A belt drive in a robot's forearm needs an adjustable mount for its motor, 20 a year. The motor is a 42.3 mm stepper of 370 g, with a 22 mm pilot 2 mm high and four M3 threads on a 31 mm square; its pinion starts 2.3 mm from the motor's face. Four fixed lugs with M3 threads stand 57 mm apart along the forearm and 49 mm across, in a space 59 mm wide. With the belt taut, the motor's axis is 1.5 mm further from the wrist than the middle of the lugs. It must move at least 4 mm towards the wrist, so that the belt passes the pinion's flange, and at least 1 mm the other way. At a stall, 0.59 N m acts on a pinion of 6.7 mm pitch radius.

Slots do the adjusting, so no tensioner is needed. Each is 3.4 mm wide with 6 mm between its end centres. From the taut position the motor can move 4.5 mm towards the wrist for hooking on the belt, and 1.5 mm away to tighten it.

The belt's pull at a stall is 0.59 / 0.0067 = 88 N, which four clamped M3 screws hold by friction. A flat 2 mm sheet of 5052-H32 is enough, laser-cut with all its holes in one go. At 2 mm the motor's pilot ends level with the plate, so the plate takes no room from the pinion.

The plate is 74 × 57 mm. That leaves 1 mm a side in the forearm, and almost 4 mm of metal beyond the slots' ends. The pilot's hole is 22.4 mm: the four motor screws fix the place, and the belt's tension sets the rest. It is tumbled and stays bare.

The model, in FreeCAD:

```python
"""J5 motor plate."""

import FreeCAD as App
import Part
from FreeCAD import Vector

PLAY = 0.2  # a side, round the motor's pilot
SHEET = 1.5
CLEARANCE = {3: 3.4, 4: 4.5, 5: 5.5, 6: 6.6}
NEMA17_SQUARE = 31
NEMA17_PILOT = 22
FORE = 62
LINK_LUG = 10
PLATE = (74, 57)
PLATE_T = 2
PLATE_PITCH = 57
PLATE_TRAVEL = (-4.5, 1.5)
ROOM = FORE / 2 - SHEET  # half the inside of the forearm
LUG_Z = ROOM - LINK_LUG / 2  # from the middle of the forearm to a lug's thread


def slot(x, y, travel, width):
    """A slot along x through the plate, centred on x, y."""
    h, r = travel / 2, width / 2
    a, b = Vector(x - h, y - r, 0), Vector(x + h, y - r, 0)
    c, d = Vector(x + h, y + r, 0), Vector(x - h, y + r, 0)
    wire = Part.Wire([
        Part.LineSegment(a, b).toShape(),
        Part.Arc(b, Vector(x + h + r, y, 0), c).toShape(),
        Part.LineSegment(c, d).toShape(),
        Part.Arc(d, Vector(x - h - r, y, 0), a).toShape(),
    ])
    return Part.Face(wire).extrude(Vector(0, 0, PLATE_T))


# the slots set the belt's tension
plate = Part.makeBox(PLATE[0], PLATE[1], PLATE_T, Vector(-PLATE[0] / 2, -PLATE[1] / 2, 0))
plate = plate.makeFillet(3, [e for e in plate.Edges if e.BoundBox.ZLength > PLATE_T / 2])

cuts = [Part.makeCylinder(NEMA17_PILOT / 2 + PLAY, PLATE_T)]
for i in (-1, 1):
    for j in (-1, 1):
        cuts.append(Part.makeCylinder(CLEARANCE[3] / 2, PLATE_T,
                                      Vector(i * NEMA17_SQUARE / 2, j * NEMA17_SQUARE / 2, 0)))
        cuts.append(slot(i * PLATE_PITCH / 2, j * LUG_Z,
                         PLATE_TRAVEL[1] - PLATE_TRAVEL[0], CLEARANCE[3]))
plate = plate.cut(cuts)

result = plate
Part.show(result)
```
